The aircraft stands on this tray, which also carries its battery, video board and camera. Datum: centre of the underside, z up, camera toward -y.

- Body above: rim 56.4 square at z 7. Bosses end at z 3.6 for 1.4 mm screws at (±22.3, ±16.3) and (±9.3, ±22.3).
- Battery: 32.5 x 25 x 10, centred at (1, -1.2), resting on the door at z 0.95, with a 1.5 foam pad above.
- Door: 44 wide, y -14 to 12.5. Two 4 wide lugs at x ±11.5 reach 1.4 past its front edge. Its 11.4 wide latch, 8 high, hooks an edge at y 16.9, z 2.5. A captive M1.6 screw enters at y 19.5: head seat at z 0.6, bare neck to z 4.2, thread to z 6.6. Undone, it hangs in the latch's tab and moves with it.
- Battery socket: 4.4 x 8 x 5.8, centred at (-18.9, -9), dropped in from above. The battery's plug enters it from the +y side with a nose 3 wide and 4.4 high; its grip, 4 wide and 5.2 high, stays outside, from 1.1 to 3.6 off the socket's mouth. Its two 1.3 leads loop back to the cell's -x end, reaching x -21 and y 11.6.
- Video board: underside z 16.5, screws at (6.5, 9.5) and (-6.5, -9.5).
- Camera mount: 12 wide, 0.9 thick wings at y -23.2, from z 1.1 up; in front of them it is 9.6 wide.

It meets hard landings. Build rate: 100,000 a year.

Nearly everything here enters from above or below, so I arrange the tray for a straight pull and mould it in ABS. The shell is 0.9 thick and bevels from 49.4 square at the bottom to 56.4 at the rim. Four hollow feet, 1.2 high, keep the door off the floor.

The battery bay is 33.4 x 26, about 0.45 clear round the cell. A 17 wide bridge crosses it at z 12. The bridge squeezes the 1.5 foam to about 1.05, which holds the cell down and leaves it room to swell. The same bridge carries the video board's bosses.

Slots in the bay wall take the door's lugs; the core reaches down through them, so no slide is needed. The door screw is used at every charge, so it runs in a brass insert, not in plastic.

The socket drops into a cradle with end walls that take the plug's push and pull. Two vertical grooves hold the camera's wings. Screw heads sit in wells 2.6 deep.

CAD program (CadQuery, mm):

```python
"""Base tray."""

import math
import cadquery as cq

FOOT_H = 1.2
WALL, THIN = 1, 0.9
DRAFT = 1
PIN_DRAFT = 0.55
RIM_R = 3
RIM_H = 7
SKIRT = 1.05  # bevel wall, measured level
HINGE_X = 30
BODY_HALF = 28.2
LIP_H = 0.7
PILOT, CLEAR, BOSS_D, WELL_D = 1.12, 1.6, 3.2, 3  # for 1.4 tapping screws
SIDE_SCREWS = [(sx * 22.3, sy * 16.3) for sx in (1, -1) for sy in (1, -1)]
TRAY_SCREWS = SIDE_SCREWS + [(sx * 9.3, sy * 22.3) for sx in (1, -1) for sy in (1, -1)]
TRAY_SEAT = 2.6
TRAY_HALF = 24.7
FOOT_D, FOOT_AT = 4.5, 20.5
DOOR_HALF, DOOR_Y, DOOR_GAP = 22, (-14, 12.5), 0.15
TRAY_WALL, BAY_RIB = THIN, 1.2
STEP_Z = 2 * TRAY_WALL + DOOR_GAP  # top of the step round the door
BAY_X, BAY_Y, BAY_H = (-15.7, 17.7), (DOOR_Y[0] - DOOR_GAP, 11.8), 8.5  # the walls round the cell
BRIDGE_HALF, BAY_ROOF = 8.5, 12  # a bridge over the cell carries its foam and the video board
PLUG_BAY_X = -21.3  # room for the battery's plug and the loop of its lead
LUG_X, LUG_W = 11.5, 4
LATCH_HALF, LATCH_LEG, LATCH_END, LATCH_GAP = 5.7, 16.7, 22, 0.8
LATCH_H = 8
LATCH_SCREW_Y, LATCH_SEAT = 19.5, 0.6
LATCH_LEDGE = (LATCH_LEG + 0.2, LATCH_SEAT + WALL + TRAY_WALL)  # y and z of the tray's edge that the barbs hook over
DOOR_NECK = (1.15, 3.6)
INSERT, INSERT_Z = (2.6, 3), LATCH_SEAT + DOOR_NECK[1]  # brass, M1.6
NOTCH_HALF, WING_HALF, WING_Y = 4.9, 6, -23.2
CAMERA_SEAT = 1.1  # floor of the grooves for its wings
VIDEO_Z = 16.5
VIDEO_SCREWS = [(6.5, 9.5), (-6.5, -9.5)]
POWER_SOCKET = (4.4, 8, 5.8)
POWER_AT = (-18.9, -9, STEP_Z + POWER_SOCKET[2] / 2)


def tapered(*rows):
    """A solid through rounded squares (z, half width, corner radius)."""
    sections = [
        cq.Sketch().rect(2 * half, 2 * half).vertices().fillet(radius).moved(cq.Location(cq.Vector(0, 0, z)))
        for z, half, radius in rows
    ]
    return cq.Workplane("XY").placeSketch(*sections).loft(ruled=True)


def slab(xs, ys, zs, draft=0):
    """A block that narrows by its draft from the first height to the second."""
    wide, long = abs(xs[1] - xs[0]), abs(ys[1] - ys[0])
    less = 2 * abs(zs[1] - zs[0]) * math.tan(math.radians(draft))
    return (
        cq.Workplane("XY", origin=(sum(xs) / 2, sum(ys) / 2, zs[0]))
        .rect(wide, long)
        .workplane(offset=zs[1] - zs[0])
        .rect(wide - less, long - less)
        .loft(ruled=True)
    )


def pegs(places, d, zs, draft=0):
    """Round bosses or core pins, d across at the first height and narrowing to the second."""
    high = abs(zs[1] - zs[0])
    start, way = cq.Vector(0, 0, 0), cq.Vector(0, 0, 1 if zs[1] > zs[0] else -1)
    if draft:
        peg = cq.Solid.makeCone(d / 2, d / 2 - high * math.tan(math.radians(draft)), high, start, way)
    else:
        peg = cq.Solid.makeCylinder(d / 2, high, start, way)
    return cq.Workplane("XY", origin=(0, 0, zs[0])).pushPoints(places).eachpoint(lambda loc: peg.moved(loc))


def both(half):
    return -half, half


def tray_room():
    slope = (BODY_HALF - TRAY_HALF) / (RIM_H - LIP_H)
    return tapered(
        (TRAY_WALL, TRAY_HALF + TRAY_WALL * slope - SKIRT, RIM_R - WALL),
        (RIM_H - LIP_H, BODY_HALF - SKIRT, RIM_R - WALL),
        (RIM_H + 1, BODY_HALF - SKIRT, RIM_R - WALL),
    )


def battery_bay():
    """The room for the cell, its plug, the door and the door's latch; it is open to the body beside the bridge."""
    latch, mouth = both(LATCH_HALF + LATCH_GAP), POWER_AT[1] + POWER_SOCKET[1] / 2
    return (
        slab(BAY_X, BAY_Y, (0, BAY_ROOF), PIN_DRAFT)
        .union(slab((PLUG_BAY_X, 0), (mouth + TRAY_WALL + 0.05, BAY_Y[1]), (0, BAY_H + 0.5), PIN_DRAFT))
        .union(slab(both(DOOR_HALF + DOOR_GAP), (BAY_Y[0], DOOR_Y[1] + DOOR_GAP), (0, STEP_Z - TRAY_WALL)))
        .union(slab(latch, (0, LATCH_LEDGE[0]), (0, LATCH_H + 0.8), PIN_DRAFT))
        .union(slab(latch, (0, LATCH_END + 0.9), (0, LATCH_SEAT + WALL), PIN_DRAFT))
    )


def lug_slots():
    slot = slab(both(LUG_W / 2 + 0.4), (DOOR_Y[0] - 2, BAY_Y[0] + 1), (BAY_ROOF + TRAY_WALL, TRAY_WALL), DRAFT)
    return slot.translate((-LUG_X, 0, 0)).union(slot.translate((LUG_X, 0, 0)))


def socket_seat():
    """The battery socket drops in from above. Its mouth bears on the bay's wall round a notch for the plug, its back on a wall with a notch for the leads."""
    (wide, long, _), x, y = POWER_SOCKET, *POWER_AT[:2]
    return (
        slab(both(wide / 2 + 0.1), both(long / 2 + 0.1), (BAY_H, STEP_Z), PIN_DRAFT)
        .union(slab(both(wide / 2 + 0.35), both(long / 2 + 0.35), (BAY_H, BAY_H - 0.3), 45))
        .union(slab(both(wide / 2 - 0.45), (0, long / 2 + 2), (BAY_H, STEP_Z + 0.5), PIN_DRAFT))
        .union(slab(both(WALL), (0, -long / 2 - 2), (BAY_H, STEP_Z + 0.5), PIN_DRAFT))
        .translate((x, y, 0))
    )


feet = [(x, y) for x in both(FOOT_AT) for y in both(FOOT_AT)]
latch = [(0, LATCH_SCREW_Y)]
wall = TRAY_WALL + 0.02
across, floor = (BAY_Y[0] - wall, BAY_Y[1] + wall), TRAY_WALL / 2
tray = (
    tapered((0, TRAY_HALF, RIM_R), (RIM_H - LIP_H, BODY_HALF, RIM_R), (RIM_H, BODY_HALF, RIM_R))
    .cut(tray_room())
    .union(pegs(feet, FOOT_D, (0, -FOOT_H), 3))
    .edges("<Z")
    .fillet(0.3)
    .cut(pegs(feet, FOOT_D - 2 * WALL, (TRAY_WALL, TRAY_WALL - FOOT_H), 3))
)

# walls of the battery bay and of the socket's cradle, the bridge, the step round the door and the roof over its tab
tray = (
    tray.union(slab((BAY_X[0] - wall, BAY_X[1] + wall), across, (floor, BAY_H), PIN_DRAFT))
    .union(slab((PLUG_BAY_X - wall, 0), (POWER_AT[1] - POWER_SOCKET[1] / 2 - WALL - 0.1, across[1]), (floor, BAY_H), PIN_DRAFT))
    .union(slab(both(BRIDGE_HALF), across, (floor, BAY_ROOF + TRAY_WALL), PIN_DRAFT))
    .union(slab(both(DOOR_HALF + DOOR_GAP + wall), (across[0], DOOR_Y[1] + DOOR_GAP + wall), (floor, STEP_Z), PIN_DRAFT))
    .union(slab(both(LATCH_HALF + LATCH_GAP + wall), (0, LATCH_END + 0.9 + wall), (floor, LATCH_LEDGE[1]), PIN_DRAFT))
    .union(pegs(TRAY_SCREWS, WELL_D + 2 * THIN + 0.1, (floor, TRAY_SEAT + WALL), DRAFT))
    .union(pegs(latch, INSERT[0] + 2.4, (LATCH_SEAT + WALL, INSERT_Z + INSERT[1]), DRAFT))
    .union(pegs(VIDEO_SCREWS, BOSS_D + 0.1, (BAY_ROOF, VIDEO_Z), DRAFT))
)
for side in (1, -1):  # guides for the camera housing's wings
    tray = tray.union(
        slab((side * NOTCH_HALF, side * (WING_HALF + 0.1 + WALL)), (WING_Y - 0.55 - BAY_RIB, WING_Y + 0.55 + BAY_RIB), (floor, WALL + 3))
    ).cut(slab((side * NOTCH_HALF, side * (WING_HALF + 0.1)), (WING_Y - 0.55, WING_Y + 0.55), (CAMERA_SEAT, RIM_H)))
tray = (
    tray.cut(battery_bay())
    .cut(lug_slots())
    .cut(socket_seat())
    .cut(slab(both(NOTCH_HALF), (-HINGE_X, WING_Y + 0.9), (0, RIM_H)))
    .cut(pegs(TRAY_SCREWS, WELL_D, (0, TRAY_SEAT)))
    .cut(pegs(TRAY_SCREWS, CLEAR, (0, RIM_H)))
    .cut(pegs(VIDEO_SCREWS, PILOT, (VIDEO_Z, BAY_ROOF + TRAY_WALL), PIN_DRAFT))
)
# the insert stands on a shoulder; under it is room for the undone screw's thread, which the latch carries aside
tray = tray.cut(pegs(latch, INSERT[0], (INSERT_Z, BAY_H))).cut(
    pegs(latch, INSERT[0] + 0.3, (LATCH_SEAT + WALL, INSERT_Z), 7)
)

result = tray
```
